On the deck of a classroom robot car, pupils plug leads into a power strip. This part guides the pins and insulates the four metal rails inside.

From the strip's centre, x along it:
- Rails: 73.1 mm long, 6.1 mm high, 1.65 mm wide at the foot, centred at x ±39.37 and y ±1.27. They go in from below. A plugged pin spreads their tops to 1.5 mm.
- Pins: 0.64 mm square, 6 mm long, at 2.54 mm pitch. Each rail serves five groups of five, with one position skipped between groups.
- A breadboard hooks on at one long side, with four dovetails at 43 mm pitch. They need notches 3.4 mm wide at the mouth, 4 mm at the root and 1.5 mm deep.
- Foam tape closes the underside and holds the strip down.
- Pupils plug without looking closely.
- 2,000 a year.

One hundred holes over four channels suit a moulding, and ABS insulates well enough for a 6 V car. The cavity forms the holes from above; the core forms the channels from below.

The body is 168 x 11.5 x 7.5 mm. Each hole starts as a 1.9 mm square funnel and narrows to 1 mm, so a pin put in by feel still finds its way. The roof is 1.3 mm thick, which leaves 4.7 mm of pin for the rail.

The channels are 6.2 mm deep and 1.8 mm wide at the open side. Draft narrows them to 1.67 mm at the roof, still wider than the 1.5 mm to which a pin spreads the rail. About 0.7 mm of plastic stands between the two rows.

Pockets beside the channels keep the walls even, so the top sinks less as it cools. On the side without notches only 1 mm ribs part them: pockets as short as those between the notches would leave four solid lumps there, 6.6 mm long and 3.6 mm thick, and the top would sink over them. The thickest place left is the 2.1 mm wall behind each notch.

The dovetail notches run through the full 7.5 mm. Notches 4.5 mm high that open downward would have 3 mm of plastic above them and the tape below, and a breadboard could not hook on once the strip is stuck down. The cavity forms the notches, with draft that widens them upward from 3.4 mm at the mouth and 4 mm at the root, so the breadboard slides in from above and the mould needs no slide. At the top the mouth is 3.7 mm, still too narrow for a 4 mm dovetail to pull out sideways.

The part in CadQuery (millimetres):

```python
"""Strip body."""

import math
import cadquery as cq

DRAFT = 1  # degrees, on moulded walls
PITCH = 2.54  # of headers and of the power strip
STRIP_L = 168
STRIP_W = 11.5
STRIP_H = 7.5
STRIP_ROOF = 1.3
STRIP_GROUPS, GROUP_HOLES, STRIP_HOLE, STRIP_MOUTH = 5, 5, 1, 1.9
NOTCH_PITCH, NOTCH_W, NOTCH_DEPTH = 43, 4, 1.5
POCKET_RIB, END_WALL = 1, 1.5  # between the pockets on the side without notches; beyond the last pockets
CHANNEL_W = 1.8
RAIL_SLIT = 0.6
RAIL_FINGERS = STRIP_GROUPS * (GROUP_HOLES + 1) - 1
RAIL_L = RAIL_FINGERS * PITCH - RAIL_SLIT
RAIL_X = (RAIL_FINGERS / 2 + 1) * PITCH


def strip_hole(half, group, hole, row):
    """A hole of the strip: half and row are -1 or 1; groups and holes count from the middle."""
    return half * (1.5 + group * (GROUP_HOLES + 1) + hole) * PITCH, row * PITCH / 2


RAILS = [(half * RAIL_X, row * PITCH / 2) for half in (-1, 1) for row in (-1, 1)]
NOTCHES = [(k - 1.5) * NOTCH_PITCH for k in range(4)]


def notch_outline(grow):
    """Corners of a dovetail notch whose root and flanks are moved outward by grow."""
    flank = math.radians(102 - 90)
    y0, y1 = -STRIP_W / 2 - 0.5, -STRIP_W / 2 + NOTCH_DEPTH + grow
    root = NOTCH_W / 2 + grow * (1 / math.cos(flank) + math.tan(flank))  # NOTCH_W is the width of the root
    mouth = root - (y1 - y0) * math.tan(flank)
    return [(-mouth, y0), (mouth, y0), (root, y1), (-root, y1)]


def make_strip_body():
    depth, side = STRIP_H - STRIP_ROOF, STRIP_W / 2 - 2
    holes = [strip_hole(half, g, k, row) for half in (-1, 1) for g in range(STRIP_GROUPS) for k in range(GROUP_HOLES) for row in (-1, 1)]
    funnel = (
        cq.Workplane("XY", origin=(0, 0, STRIP_H))
        .rect(STRIP_MOUTH, STRIP_MOUTH)
        .workplane(offset=-STRIP_ROOF / 2)
        .rect(STRIP_HOLE, STRIP_HOLE)
        .loft(ruled=True)
        .union(
            cq.Workplane("XY", origin=(0, 0, depth))
            .box(STRIP_HOLE, STRIP_HOLE, STRIP_ROOF, centered=(True, True, False))
        )
        .val()
    )
    strip = (
        cq.Workplane("XY")
        .rect(STRIP_L, STRIP_W)
        .extrude(STRIP_H, taper=DRAFT)
        .faces(">Z")
        .edges()
        .fillet(0.6)
    )

    # four channels for the rails, and pockets that keep the walls even
    cavity = cq.Workplane("XY").pushPoints(RAILS).rect(RAIL_L + 0.4, CHANNEL_W)
    last = STRIP_L / 2 - END_WALL
    for y, gap in ((-side, NOTCH_W + 2.6), (side, POCKET_RIB)):  # parted by the notches on their side, by thin ribs on the other
        ends = [-last - gap / 2, *NOTCHES, last + gap / 2]
        for x0, x1 in zip(ends, ends[1:]):
            cavity = cavity.pushPoints([((x0 + x1) / 2, y)]).rect(x1 - x0 - gap, 1.3)
    cavity = (
        cavity.pushPoints([(-(STRIP_L - 8) / 2, 0), ((STRIP_L - 8) / 2, 0)])
        .rect(5.2, 3.8)
        .pushPoints([(0, 0)])
        .rect(2.6, 3.8)
        .extrude(depth, taper=0.6 * DRAFT)
    )
    strip = strip.cut(cavity)

    # dovetail notches that take a breadboard from above; they widen upward, to draw with the cavity
    notch_h = STRIP_H + 1
    notch = (
        cq.Workplane("XY")
        .polyline(notch_outline(0))
        .close()
        .workplane(offset=notch_h)
        .polyline(notch_outline(notch_h * math.tan(math.radians(DRAFT))))
        .close()
        .loft(ruled=True)
    )
    for x in NOTCHES:
        strip = strip.cut(notch.translate((x, 0, 0)))

    return strip.cut(cq.Workplane("XY").pushPoints(holes).eachpoint(lambda loc: funnel.moved(loc)))


result = make_strip_body()
```
